A gantry portal's beam carries a linear axis on which a laden carriage of 23 kg runs, and it should not sag by more than 0.2 mm as the carriage passes. From the near leg's centre, the legs stand at 0 and 1,840 mm against the beam's back, and the axis rests on four seats, 130 × 40 mm, welded on top at 65, 615, 1,165 and 1,715. Three cable-tray brackets sit on top at −110, 855 and 1,820, each held by two M6 screws 36 mm apart, 10 mm behind the centreline, while a cable duct hangs on the back by M5 screws at 942 and 1,742, 20 mm below mid-height. Four beams a year are built, for indoor use.

Sag decides the section. A 100 × 60 mm tube with a 4 mm wall, standing upright, has about 1.53 × 10⁶ mm⁴. With 226 N at mid-span it bends by 226 × 1,840³ / (48 × 210,000 × 1.53 × 10⁶) = 0.09 mm. Laid flat, the same tube would bend more than twice as far.

S235 welds to the legs and seats. The tube is sawn to 2,230 mm, from −180 to 2,050, so the first tray bracket has its support outside the near leg.

A 4 mm wall gives an M6 screw few threads, so the brackets and the duct are held by blind rivet nuts: six 9 mm holes in the top for M6 and two 7 mm holes in the back for M5. All are drilled before welding, and the nuts are set after painting.

CAD program (FreeCAD, mm):

```python
"""Front beam."""

import FreeCAD as App
import Part
from FreeCAD import Vector

PY = Vector(0, 1, 0)
DOWN = Vector(0, 0, -1)
RIVET_NUT = {5: (7, 10), 6: (9, 12), 8: (11, 14)}


def riveted(m, along, wall, points):
    """Holes for rivet nuts, where a tube's wall is too thin to tap"""
    return [Part.makeCylinder(RIVET_NUT[m][0] / 2, wall, p, along) for p in points]


def pair(distance, middle=0):
    return middle - distance / 2, middle + distance / 2


def rounded_bar(w, h, r, start, end):
    bar = Part.makeBox(end - start, w, h, Vector(start, -w / 2, -h / 2))
    corners = [e for e in bar.Edges if e.BoundBox.XLength > (end - start) / 2]
    return bar.makeFillet(r, corners)


def box(w, h, wall, start, end):
    r = 2 * wall  # EN 10219
    outside = rounded_bar(w, h, r, start, end)
    inside = rounded_bar(w - 2 * wall, h - 2 * wall, r - wall, start, end)
    return outside.cut(inside)


TOP = 1200
TUBE = 60
DEEP = 100
BEAM_WALL = 4
HALF = TUBE / 2
BEAM_Z = TOP - DEEP / 2
BEAM_START, BEAM_END = -180, 2050
DUCT_SCREWS = 800
BEAM_DUCT_X, BEAM_DUCT_Z = 1342, 1130
TRAY_BRACKET_XS, TRAY_FOOT_SCREWS = (-110, 855, 1820), 36

holes = riveted(6, DOWN, BEAM_WALL,
                [Vector(x, -10, DEEP / 2) for at in TRAY_BRACKET_XS for x in pair(TRAY_FOOT_SCREWS, at)])
holes += riveted(5, PY, BEAM_WALL,
                 [Vector(x, -HALF, BEAM_DUCT_Z - BEAM_Z) for x in pair(DUCT_SCREWS, BEAM_DUCT_X)])

result = box(TUBE, DEEP, BEAM_WALL, BEAM_START, BEAM_END).cut(holes)
Part.show(result)
```
